Two upright plates, 37.2 mm apart, carry the root of a hydraulic arm under an underwater vehicle: its lifting pin at the front and the lift cylinder's anchor pin behind, both 12 mm, with 4.9 kN between them when the cylinder stalls at its relief pressure. Take the corner where the skid's floor meets the rear face of a 12 mm bulkhead as datum: the lifting pin is 52 mm forward and 57 mm up, through a window in the bulkhead that begins 23 mm up; the anchor is 141 mm aft and 29 mm up; M5 screws come up through the floor at 28 and 118 mm aft, and one comes aft through the bulkhead 15 mm up. A hose fitting 12 mm across sticks out of the cylinder's side 18 mm ahead of the anchor and swings by about 4°. Seawater surrounds it all, and 24 plates are used a year.

Each plate takes half the stall force, 2.45 kN, as a pull between its two pins. Milled from 10 mm 6061 plate and anodised, it bears on a 12 mm pin with 20 MPa, and the 36 mm wide nose beside the pin hole carries 2,450 / 240 = 10 MPa.

The outline follows the job. A rounded nose of 18 mm radius reaches forward through the bulkhead's window. Behind it the plate stands full on the floor, with tapped holes in its lower edge and one in its front edge, so screws in two directions fix it without brackets.

Both pin holes are reamed in a jig, because the pair must line up across the gap. A 16 mm hole ahead of the anchor lets the hose fitting pass with about 1 mm to spare at the worst angle. Both plates have it, so they are the same piece. Tumbling takes off the sharp edges near the hoses.

The model, in CadQuery:

```python
"""Arm cheek.

x points aft and y up, from the vehicle's own origin: the corner of floor and bulkhead lies at x = -298, y = 31. z = 0 is the middle of the plate's thickness.
"""

import cadquery as cq

BAR_H = 25
FLOOR_T = 6
FLOOR_TOP = BAR_H + FLOOR_T
BASE_Y = -310
BASE_T = 12
ARM_Z = 88
PIN_D = 12
LIFT_Y = -350
LIFT_ANCHOR = (-157, 60)
CHEEK_T = 10
CHEEK_SCREW_Y, CHEEK_SCREW_Z = (-270, -180), 46
CYLINDER_PORTS = (18, 124.5)
COARSE = {5: 0.8}


def tap_blind(d, depth):
    """A blind tapped hole with its core drill, from the origin along +y."""
    pitch = COARSE[d]
    core_r, core_depth = (d - pitch) / 2, depth + 2 * pitch
    return (
        cq.Workplane("XY")
        .polyline([
            (0, 0),
            (d / 2, 0),
            (d / 2, depth),
            (core_r, depth),
            (core_r, core_depth),
            (0, core_depth + 0.6 * core_r),
        ])
        .close()
        .revolve(360, (0, 0, 0), (0, 1, 0))
    )


back, end, r = BASE_Y + BASE_T, LIFT_ANCHOR[0] + 20, 18

cheek = (
    cq.Workplane("XY")
    .moveTo(LIFT_Y, ARM_Z - r)
    .lineTo(back, ARM_Z - r)
    .lineTo(back, FLOOR_TOP)
    .lineTo(end, FLOOR_TOP)
    .lineTo(end, LIFT_ANCHOR[1] + r)
    .lineTo(back + 20, ARM_Z + r)
    .lineTo(LIFT_Y, ARM_Z + r)
    .threePointArc((LIFT_Y - r, ARM_Z), (LIFT_Y, ARM_Z - r))
    .close()
    .extrude(CHEEK_T / 2, both=True)
)
for x, y, radius in [(back, ARM_Z - r, 5.5), (end, LIFT_ANCHOR[1] + r, 15), (back + 20, ARM_Z + r, 30)]:
    cheek = cheek.edges("|Z").edges(cq.selectors.NearestToPointSelector((x, y, 0))).fillet(radius)

pins = (
    cq.Workplane("XY")
    .pushPoints([(LIFT_Y, ARM_Z), LIFT_ANCHOR])
    .circle(PIN_D / 2)
    .extrude(CHEEK_T, both=True)
)
# for a hose fitting
port = (
    cq.Workplane("XY")
    .center(LIFT_ANCHOR[0] - CYLINDER_PORTS[0], LIFT_ANCHOR[1])
    .circle(16 / 2)
    .extrude(CHEEK_T, both=True)
)
cheek = cheek.cut(pins).cut(port)

for y in CHEEK_SCREW_Y:
    cheek = cheek.cut(tap_blind(5, 12).translate((y, FLOOR_TOP, 0)))
cheek = cheek.cut(
    tap_blind(5, 10).rotate((0, 0, 0), (0, 0, 1), -90).translate((back, CHEEK_SCREW_Z, 0))
)

result = cheek
```
